- Purpose: close the open well round a turning hub on a welding positioner, so that spatter and dust don't reach the reducer's seal below.
- Datum: the hub's axis and the top of the fixed rim.
- Rim: flat, 240 mm inside and about 267 mm outside, with six M4 threads on a 254 mm circle.
- Hub: 148 mm diameter. It turns at up to 70°/s and passes up through the well. The lid goes on over it from above.
- An insulating disc of 158 mm diameter turns with the hub, 17 mm above the rim.
- The whole unit tilts 90° each way. No load but its own weight and falling spatter.
- 120 a year.

This is a shield, so a flat ring is enough. I cut it by laser from 3 mm S235, which shrugs off spatter and stays flat between six screws. Powder coating protects it from rust.

The bore is 152 mm. That leaves 2 mm round the 148 mm hub: enough for the screw holes' play and the coating, yet narrow enough to stop most spatter. It isn't a seal, and fine dust can still pass.

The outside is 266 mm, just within the rim, so no edge stands out. Six 4.5 mm holes on the 254 mm circle put the M4 screws in the middle of the rim's land. With low heads, the lid and screws stay well under the disc that turns 17 mm above the rim. The ring is undivided, so it can only come off once the parts above the hub have been removed.

The part in build123d (millimetres):

```python
"""Cradle lid."""

import math
from build123d import *

SHEET = 3
CLEAR = {3: 3.4, 4: 4.5, 5: 5.5, 6: 6.6, 8: 9, 10: 11, 12: 13.5, 16: 18}
CRADLE_D = 270
HUB_D = 148
HERE = Location()
CUT = Mode.SUBTRACT


def polar(r, angle):
    return r * math.cos(math.radians(angle)), r * math.sin(math.radians(angle))


def many(at):
    return at if isinstance(at, list) else [at]


def each(places, shift):
    return [at * then for at in many(places) for then in many(shift)]


def spots(at, points):
    return each(at, [Pos(x, y) for x, y in points])


def ring(at, bolts):
    count, circle, _, first = bolts
    return spots(at, [polar(circle / 2, first + 360 * k / count) for k in range(count)])


def disc(d):
    with BuildSketch() as sketch:
        Circle(d / 2)
    return sketch.sketch


def oblong(w, h, r=0):
    with BuildSketch() as sketch:
        RectangleRounded(w, h, r) if r else Rectangle(w, h)
    return sketch.sketch


def pad(at, sketch, height, edge=0, slope=0, mode=Mode.ADD):
    """Extrudes a sketch from each place, with draft and a rounded far edge if given."""
    with BuildPart() as lump:
        extrude(sketch, amount=height, dir=(0, 0, 1))
        if slope:
            draft([f for f in lump.faces() if abs(f.normal_at().Z) < 0.5], Plane.XY, math.copysign(slope, height))
        if edge:
            fillet(lump.edges().group_by(Axis.Z)[-1 if height > 0 else 0], edge)
    add([place * lump.part for place in many(at)], mode=mode)


def plate(outline, thickness, *cutouts):
    """A laser-cut blank. Each cut-out is (places, size)."""
    with BuildPart() as piece:
        pad(HERE, outline, thickness)
        for places, size in cutouts:
            pad(places, oblong(*size) if isinstance(size, tuple) else disc(size), thickness, mode=CUT)
    return piece.part


LID_BOLTS = (6, CRADLE_D - 16, 4, 30)

result = plate(disc(CRADLE_D - 4), SHEET, (HERE, HUB_D + 4), (ring(HERE, LID_BOLTS), CLEAR[4]))
```
